- Protects laser, lenses and fine gold wires on a circuit board during assembly and use.
- Datum (mm): board face z = 0; rear end of the board's optics bay x = 0; centreline y = 0.
- Bay: 7.2 wide, from x -12.7 to 0, open at the front, where eight fibres enter below z 0.
- Optics: from x -10.4 back; the tallest stands at z 0.5.
- Wire pads on the board: at y ±4.1 along the bay and at x 0.5 behind it.
- The board is notched from y ±5.64 outward, starting at x 0.2.
- A metal shell lies above at z 1.45.
- It carries no load, and is put on from above after the optics are aligned.
- Yearly need: 100,000. Temperature 0 to 70 °C.

The feet have only a narrow strip to stand on: outside the wire pads at 4.1 and inside the notches at 5.64. A channel 10.8 wide puts them at 5.2 to 5.4.

Height is just as tight. With strip of 0.2 and an outside height of 1.25, there is 0.55 above the tallest part and 0.2 below the shell. A moulded lid would need thicker walls in that same space, so the cover is 304 stainless strip, folded in a progressive die with an inner radius of 0.2.

It is 14 long, from x -12.2 to 1.8, which covers the optics and the wire pads behind the bay. The ends stay open: the fibres come in at the front, and a plain channel needs just two bends. It is glued down by its feet, so the optics feel no clamping force.

The model, in CadQuery:

```python
"""Optics cover, standing on z 0. Here x 0 is the middle of its length, which lies at x -5.2 from the rear end of the board's bay."""

import cadquery as cq

HOOD = (14, 10.8, 1.25)
HOOD_T = 0.2


length, width, height = HOOD

inside = (
    cq.Workplane("XY")
    .box(length, width - 2 * HOOD_T, height - HOOD_T, centered=(True, True, False))
    .edges("|X and >Z")
    .fillet(HOOD_T)
)

result = (
    cq.Workplane("XY")
    .box(length, width, height, centered=(True, True, False))
    .edges("|X and >Z")
    .fillet(2 * HOOD_T)
    .cut(inside)
)
```
